A slim air cylinder, 31 mm across and 622 mm long, stands upright on a picker's carriage, held only by its screwed nose. When the carriage stops, the upper part whips sideways. Design the steady that limits this, 141 mm above the nose, for about 150 N in any horizontal direction. It mounts on a milled pad 20.5 mm behind the cylinder's axis, with M5 threads 24 mm to each side. The barrel has no step larger than 31 mm, and its air fittings go on later. The nose alone must decide where the cylinder stands. 300 a year.

The nose thread locates the cylinder, so a tight clamp here would bend it whenever pad and thread disagree. The steady is therefore a closed ring with a 31.4 mm bore: 0.4 mm of play, enough to let the cylinder find its own line and too little for it to whip.

A closed ring needs no clamp screw, and it can slide down from the top because the fittings come later. It is 16 mm high with a 2.8 mm wall, and runs into a foot 60 mm wide and 5.5 mm thick that stands flat on the pad. Two 5.5 mm holes take button-head M5 screws, whose 9.5 mm heads just pass the 37 mm ring. Fillets of 3 mm join ring and foot.

Milled from 6061 plate, bored and cross-drilled, it is anodised so that the rubbing bore wears slowly.

CAD program (build123d, mm):

```python
"""Cylinder band."""

import math
from build123d import *

Y = Vector(0, 1, 0)
CUT = Mode.SUBTRACT
CLEAR = {3: 3.4, 4: 4.5, 5: 5.5, 6: 6.6, 8: 9}
LIFT_OD = 31
BAND_H = 16
BAND_X = 24
BAND_SEAT = 15
BAND_FOOT = 20.5
BAND_PLAY = 0.4


def hole(d, spots, way, depth, lead=0):
    """Holes from the spots along way; lead chamfers their mouths."""
    cuts = [Solid.make_cylinder(d / 2, depth, Plane(at, z_dir=way)) for at in spots]
    add(cuts, mode=CUT)
    if lead:
        add([Solid.make_cone(d / 2 + lead, d / 2, lead, Plane(at, z_dir=way)) for at in spots], mode=CUT)


def outline(points):
    """A face from corners (a, b) or (a, b, radius)."""
    face = Face(Wire.make_polygon([p[:2] for p in points]))
    for p in points:
        if len(p) > 2:
            face = face.fillet_2d(p[2], [min(face.vertices(), key=lambda v: math.dist((v.X, v.Y), p[:2]))])
    return face if face.normal_at().Z > 0 else -face


def plate(xs, ys, r=0):
    return outline([(x, y, r) if r else (x, y) for x, y in ((xs[0], ys[0]), (xs[1], ys[0]), (xs[1], ys[1]), (xs[0], ys[1]))])


def both(size):
    return -size / 2, size / 2


wall = LIFT_OD / 2 + 3
with BuildPart() as part:
    with BuildSketch() as face:
        add(plate(both(2 * BAND_X + 12), (BAND_SEAT, BAND_FOOT)))
        Circle(wall)
        fillet([v for v in face.vertices() if abs(v.X) < wall and abs(v.Y - BAND_SEAT) < 0.1], 3)
        Circle((LIFT_OD + BAND_PLAY) / 2, mode=CUT)
    extrude(amount=BAND_H / 2, both=True)
    hole(CLEAR[5], [(x, BAND_FOOT, 0) for x in (-BAND_X, BAND_X)], -Y, BAND_FOOT - BAND_SEAT)

result = part.part
```
